An angle bracket of 10 mm steel, 130 mm wide, carries the switchgear side of a grinding machine's enclosure from the side of its cast bed, and needs stiffening in its inner corner. Measured from the corner where the bed's face meets the level of the arm's top, the upright leg reaches 240 mm down and the arm 383 mm out, with an inside bend radius of 15 mm; M12 screw heads sit on the leg 40 mm to either side of its middle, and an M10 screw on the middle line, 363 mm out, sticks 22 mm through the arm. The enclosure presses down at that screw with about 3,000 N, and 80 stiffeners are needed a year.

Without a stiffener the arm would yield. Beside the bend, 338 mm from the load, a 130 × 10 mm plate has a section modulus of 2,167 mm³ and would see 3,000 × 338 / 2,167 = 468 N/mm².

A triangular web on the middle line solves this. It is laser-cut from 10 mm S235 and welded to leg and arm. It runs 200 mm along the leg and 313 mm along the arm, and stops 20 mm short of the load. There the arm alone sees 3,000 × 20 / 2,167 = 28 N/mm².

The same 20 mm keep the web's end 15 mm clear of the M10 screw. On the leg, 26 mm remain between the web and each M12 head.

The inner corner is cut off by 20 × 20 mm, which clears the bend by 8 mm. Both tips end in 20 mm blunt edges instead of points, which would burn away in welding.

CAD program (OpenSCAD, mm):

```openscad
// Bracket gusset. The origin is the corner that the brief measures from; Y points up, and Z out along the arm.

$fn = 96;

function mid(span) = (span[0] + span[1]) / 2;

X_CABINET = [1153, 1193];
STEM_X = [-570, 810];
ARM_REACH = mid(X_CABINET) - STEM_X[1];
THICKNESS = 10;

rotate([90, 0, 90])
    linear_extrude(height = THICKNESS, center = true)
        polygon([
            [-230, 10],
            [-30, 10],
            [-10, 30],
            [-10, ARM_REACH - 20],
            [-30, ARM_REACH - 20],
            [-230, 30]
        ]);
```
